A pair of these struts forms the toggle of a power clamp; each passes thrust from a roller pin to a crank pin.

- Pins: two, 38.2 mm apart, with 13.03 mm seats on which the link must sit fast
- Shoulders on the pins: 14.3 mm diameter, 5.1 mm from the toggle's middle plane; the pin seats are 6 mm long
- Track roller: its inner face is 11.4 mm from the middle plane
- Load: 4.4 kN in compression
- Obstacle: the shaft's thrust bearing, 39.7 mm across, lies in the link's own plane. The shaft axis is 31.75 mm from the crank pin, and the angle between crank and link varies from 65° to 107°
- 5,000 a year

The thrust bearing shapes this part. When crank and link stand at 65°, the link's centre line passes 28.8 mm from the shaft axis, and the bearing takes up 19.85 of that. Straight sides 11 mm from the centre line would cut 2 mm into it. So the link is waisted with 35 mm arcs to 13.7 mm, which leaves about 0.9 mm at the closest point. The round ends, 11 mm in radius, clear the bearing by as much.

The waist still has 13.7 × 6 = 82 mm², or 54 MPa at 4.4 kN.

A flat outline with two holes is cut from C45 plate, reamed, hardened to 48 HRC, and ground on both faces and in both holes. Grinding the holes last keeps the 38.2 mm that the lock depends on. They are 13.00 mm for a 0.03 mm press, with 0.3 mm chamfers.

The part in build123d (millimetres):

```python
"""Link, drawn about its own middle, which lies 8.1 mm from the toggle's middle plane."""

from math import acos, cos, degrees, radians, sin
from build123d import *

BLOCK_BREAK = 0.3
SHAFT_RISE = 1.5 * IN
LINK_HOLE = 13
PIN_PLAY = 0.04
ROLLER_PLAY = 0.04
BEARING_PLAY = 0.02
LOST_LIFT = (ROLLER_PLAY + PIN_PLAY + BEARING_PLAY) / 2  # the rod end's bush lies outside the links' load path
PRELOAD = 0.05  # wedges the crank on the stop block with about 4 kN in the links; clamped work takes this load over
LINK = SHAFT_RISE + LOST_LIFT + PRELOAD
LINK_R = 11
LINK_WAIST_R = 35
LINK_THICKNESS = 6


def polar(radius, angle, centre=(0, 0)):
    return (centre[0] + radius * cos(radians(angle)), centre[1] + radius * sin(radians(angle)))


def link_outline():
    """The waist passes the shaft's thrust bearing in mid stroke."""
    touch = degrees(acos(LINK / 2 / (LINK_R + LINK_WAIST_R)))
    x, y = polar(LINK_R, 180 - touch, (LINK / 2, 0))
    with BuildSketch() as outline:
        with BuildLine():
            for side in (1, -1):
                ThreePointArc((side * x, -y), (side * (LINK / 2 + LINK_R), 0), (side * x, y))
                RadiusArc((side * x, side * y), (-side * x, side * y), LINK_WAIST_R)
        make_face()
    return outline.sketch


with BuildPart() as link:
    extrude(link_outline(), LINK_THICKNESS / 2, both=True)
    with GridLocations(LINK, 0, 2, 1):
        Hole(LINK_HOLE / 2)
    chamfer(link.edges(Select.LAST).filter_by(GeomType.CIRCLE), BLOCK_BREAK)

result = link.part
```
